Between the fixed and the moving rail of a shelf slide runs a third member, 474 mm long, that travels 229 mm; 40,000 are needed a year, without welding. From the fixed rail's back, mid-height and front end, with the slide shut, 4 mm balls run outside it at 6 mm off the back and ±19.3 mm, and inside it at 8.5 mm and ±14.7 mm, while nuts on the fixed rail stand 3.2 mm high along the middle. It must push the outer ball strips from 472.5 mm, confine a 218 mm inner retainer between 14.5 and 347 mm, catch a leaf spring's two side notches (9 mm long, 8.6 mm neck) near 10 mm, hold a hairpin latch by its nose at 428 mm and seat its barbs at the rear end, and bear 30 N·m.

Each flange serves two ball rows: it is waved, with a groove outside for one row and a groove inside for the other. Roll forming gives this section in 1.2 mm S355 strip, zinc plated. The two flanges alone keep the bending stress near 80 MPa. The web stands 3.9 mm off the fixed rail's back and clears the nuts by 0.7 mm.

Tongues slit in the strip and bent up replace welded stops. Two lugs near the front catch the leaf spring and also stop the retainer. They are 7.5 mm wide at the top and 6.3 at the root, so a pull draws the leaf in. They are bent up only once the retainer and its balls have been slid in from the front, as the retainer with its balls in is too high to pass between the flanges' lips from the side. Another tongue stops the retainer at the rear, two push the ball strips, and a hook folds round the latch's nose.

The rear end has a notch 21 mm wide. Its sides seat the barbs, and its floor is raked, deeper toward the sides, so a push drives them outward.

CAD program (FreeCAD, mm):

```python
"""Middle member."""

import math

import FreeCAD as App
import Part
from FreeCAD import Vector

SLIDE_H = 45
SLIDE_W = 12.7
MEMBER_T, ROLL_R = 1.2, 1
TRAVEL = 458  # of the moving rail; this member goes half as far
MIDDLE_FRONT = 2
MIDDLE_REAR = 476
RACE_R = 2.02
FLANK = 25
OUTER_BALL_X, INNER_BALL_X = 6, 8.5
MIDDLE_WEB_X, MIDDLE_EDGE_X, MIDDLE_WEB_H = 4.5, 2.2, 24.5  # this web stands off to pass the nuts
MIDDLE_LIP_X = 11.7
SLIT = 1.2
MIDDLE_STOP_Y, MIDDLE_STOP = 471.5, (6.4, 3)  # at the end of the pull each drives an outer ball strip against its stop
MIDDLE_STOP_X = 7.8
MIDDLE_STOP_Z = 17
CATCH_Y, CATCH_Z, CATCH, DOVETAIL = 11, 6.2, (7.5, 3.9), 0.6  # two lugs for the lock spring, undercut so that a pull draws it in
CAGE_STOP = (12, 3)
HOOK_W, HOOK_DROP = 3.4, 2.4  # staked round the middle latch's nose, in a nick
CAGE_L = 218
LEAF_T, LEAF_CORNER = 0.8, 0.5
LATCH_NOSE = (428, 4.8)
LATCH_W = 4.4
LATCH_NICK = 1
NOTCH_L, NOTCH_W, NOTCH_RAKE = 7, 21, 1.8  # in the middle member's rear end: the barbs seat on its sides and bear on its raked floor
CREEP = TRAVEL / 4
SLOPE = math.tan(math.radians(FLANK))
APEX = (RACE_R + MEMBER_T / 2) / math.cos(math.radians(FLANK))
BEND = ROLL_R + MEMBER_T / 2
END = ROLL_R + MEMBER_T  # what a folded end takes of a member's length
OUTER_BALL_Z = SLIDE_H / 2 - MEMBER_T - RACE_R
INNER_BALL_Z = OUTER_BALL_Z - 2 * APEX + (INNER_BALL_X - OUTER_BALL_X) * SLOPE
CAGE_Y = CATCH_Y + (CATCH[0] - DOVETAIL) / 2 + CAGE_L / 2 + CREEP
NOTCH = [(MIDDLE_REAR - NOTCH_L, 0), *[(MIDDLE_REAR + way * (NOTCH_L + NOTCH_RAKE), s * NOTCH_W / 2) for way, s in ((-1, -1), (1, -1), (1, 1), (-1, 1))]]


def both_halves(half):
    return [(x, -z, r) for x, z, r in reversed(half)] + half


def on_flank(x, apex, slope, r=0):
    return x, apex[1] + abs(x - apex[0]) * slope, r


OUTER_FLOOR = (OUTER_BALL_X, OUTER_BALL_Z - APEX, RACE_R)
INNER_ROOF = (INNER_BALL_X, INNER_BALL_Z + APEX, RACE_R)
MIDDLE_LINE = both_halves([(MIDDLE_WEB_X, MIDDLE_WEB_H / 2, MEMBER_T), (MIDDLE_EDGE_X, MIDDLE_WEB_H / 2 + MIDDLE_WEB_X - MIDDLE_EDGE_X, MEMBER_T),
                           on_flank(MIDDLE_EDGE_X, OUTER_FLOOR, SLOPE, ROLL_R), OUTER_FLOOR, INNER_ROOF, on_flank(MIDDLE_LIP_X, INNER_ROOF, -SLOPE)])
HOOK_H = MEMBER_T + LATCH_W - LATCH_NICK
HOOK_LINE = [(BEND, 0, ROLL_R), (BEND, HOOK_H, ROLL_R), (-LEAF_T - BEND, HOOK_H, ROLL_R), (-LEAF_T - BEND, HOOK_H - HOOK_DROP, 0)]


def bent_section(line, t):
    """Draws a sheet t thick about its middle line, whose corners carry their inner radii: up one side and back down the other."""
    edges = []
    for way in (line, line[::-1]):
        points = [Vector(x, y, 0) for x, y, _ in way]
        normals = [Vector(a.y - b.y, b.x - a.x, 0).normalize() for a, b in zip(points, points[1:])]
        last = points[0] + normals[0] * (t / 2)
        end = points[-1] + normals[-1] * (t / 2)
        for corner, (_, _, r), n0, n1 in zip(points[1:-1], way[1:-1], normals, normals[1:]):
            radius = math.copysign(r + t / 2, n0.cross(n1).z)
            centre = corner + (n0 + n1) * (radius / (1 + n0.dot(n1)))
            reach = t / 2 - radius
            first = centre + n0 * reach
            edges.append(Part.LineSegment(last, first).toShape())
            last = centre + n1 * reach
            edges.append(Part.Arc(first, centre + (n0 + n1).normalize() * reach, last).toShape())
        edges.append(Part.LineSegment(last, end).toShape())
        edges.append(Part.LineSegment(end, points[-1] - normals[-1] * (t / 2)).toShape())
    return Part.Face(Part.Wire(edges))


def flat_length(line):
    """What a tongue measures from its root on before its square bends are made."""
    points = [(0, 0, 0), *line]
    corners = sum(math.dist(a[:2], b[:2]) for a, b in zip(points, points[1:]))
    return corners - (len(line) - 1) * (2 - math.pi / 2) * BEND


def upright(root, lay, rise, size, waist=0):
    return root, lay, rise, size[0], [(BEND, 0, ROLL_R), (BEND, size[1], 0)], waist


AHEAD = Vector(0, -1, 0)
BEHIND = Vector(0, 1, 0)
TO_TRAY = Vector(1, 0, 0)
# A tongue of a member: its root in the sheet's middle, the way it lay, the way it is turned up, its width, its middle line from the root on, and its waist.
MIDDLE_TABS = [(Vector(MIDDLE_WEB_X, LATCH_NOSE[0] + LEAF_T / 2, 0), BEHIND, TO_TRAY, HOOK_W, HOOK_LINE, 0),
               upright(Vector(MIDDLE_WEB_X, CAGE_Y + CAGE_L / 2 + END, 0), AHEAD, TO_TRAY, CAGE_STOP),
               *[upright(Vector(MIDDLE_WEB_X, CATCH_Y, s * (CATCH_Z + BEND)), Vector(0, 0, -s), TO_TRAY, CATCH, waist=DOVETAIL) for s in (1, -1)],
               *[upright(Vector(MIDDLE_STOP_X, MIDDLE_STOP_Y, s * MIDDLE_STOP_Z), BEHIND, Vector(0, 0, s), MIDDLE_STOP) for s in (1, -1)]]

member = bent_section(MIDDLE_LINE, MEMBER_T).extrude(Vector(0, 0, MIDDLE_FRONT - MIDDLE_REAR))
member.Placement = App.Placement(Vector(0, MIDDLE_FRONT, 0), App.Rotation(Vector(1, 0, 0), 90))
notch = Part.Face(Part.makePolygon([Vector(0, y, z) for y, z in NOTCH + NOTCH[:1]])).extrude(Vector(SLIDE_W, 0, 0))
notch = notch.makeFillet(LEAF_CORNER, [e for e in notch.Edges if abs(e.tangentAt(e.FirstParameter).x) > 0.99])
member = member.cut(notch)

for root, lay, rise, width, line, waist in MIDDLE_TABS:
    # Each tab is drawn with x the way it lay, y the way it rises and z across it, from one side.
    side = lay.cross(rise)
    placement = App.Placement(root - side * (width / 2), App.Rotation(lay, rise, side, "XYZ"))

    # Cuts the web, or the one flange, that the tab lies in.
    depth = SLIDE_W if rise.x else END
    opening = Part.makeBox(flat_length(line) + SLIT, 2 * depth, width + 2 * SLIT, Vector(0, -depth, -SLIT))
    opening.Placement = placement

    tongue = bent_section([(-SLIT, 0, 0), *line], MEMBER_T).extrude(Vector(0, 0, width))
    if waist:
        half = [(-MEMBER_T, width / 2 - waist), (MEMBER_T / 2, width / 2 - waist), (line[-1][1], width / 2)]
        outline = half + [(up, -out) for up, out in reversed(half)]
        dovetail = Part.Face(Part.makePolygon([Vector(-END, up, width / 2 + out) for up, out in outline + outline[:1]]))
        tongue = tongue.common(dovetail.extrude(Vector(2 * END, 0, 0)))
    tongue.Placement = placement

    member = member.cut(opening).fuse(tongue)

result = member.removeSplitter()
Part.show(result)
```
